- A rubber track is tightened by eye bolts that push its idler axles along slots in a steel beam. This part is the fixed abutment for one eye bolt.
- It is joined to the flat 4 mm side of the beam, which is the datum.
- The M10 eye bolt runs parallel to that side, with its axis 10 mm off it. A nut, 16 mm across flats, bears on each face of the part.
- The idler's axle lies 105 mm away along the bolt.
- Load: 1,240 N along the bolt. The track's peak pull of 1,240 N acts on both strands round the idler, and two of these parts share it.
- Room: the frame begins 29 mm above the bolt's axis.
- Mud, salt and stones.
- 2,400 a year.

The bolt pushes square to the part's face, 10 mm out from the weld, so bending at the root decides the thickness. A foot 36 mm wide and 6 mm thick has a section modulus of 216 mm³. The stress is 1,240 × 10 / 216 = 57 MPa, well under the 235 MPa of S235.

A flat laser-cut plate is enough, and 2,400 a year nest well in sheet. It is welded on by its wide foot and powder-coated with the beam. The nuts' corners turn within 0.8 mm of the beam, so a fillet along the whole foot would block them. The weld therefore runs round each end of the foot and 8 mm along both faces, and the middle 20 mm stays free of weld. Even if only those 16 mm of width carried the bending, their section modulus of 96 mm³ would give 1,240 × 10 / 96 = 129 MPa, still under 235 MPa.

The plate stands 22 mm out and narrows toward its tip, whose corners are rounded by 7 mm. The 11 mm hole gives an M10 thread room to find its line, and 6.5 mm of metal remains beyond it. Both faces are plain, so a nut on each side can set the idler and lock it.

CAD program (CadQuery, mm):

```python
"""Tension lug."""

import cadquery as cq

CLEAR = {3: 3.4, 4: 4.5, 5: 5.5, 6: 6.6, 8: 9, 10: 11}  # clearance holes
LUG_T = 6
EYE_T = 12
EYE_WASHER_T = 4
EYE_OFF = EYE_WASHER_T + EYE_T / 2

result = (
    cq.Workplane("XY")
    .polyline([(0, -18), (22, -14), (22, 14), (0, 18)])
    .close()
    .extrude(LUG_T / 2, both=True)
    .edges("|Z and >X")
    .fillet(7)
    .faces(">Z")
    .workplane(origin=(EYE_OFF, 0, 0))
    .hole(CLEAR[10])
)
```
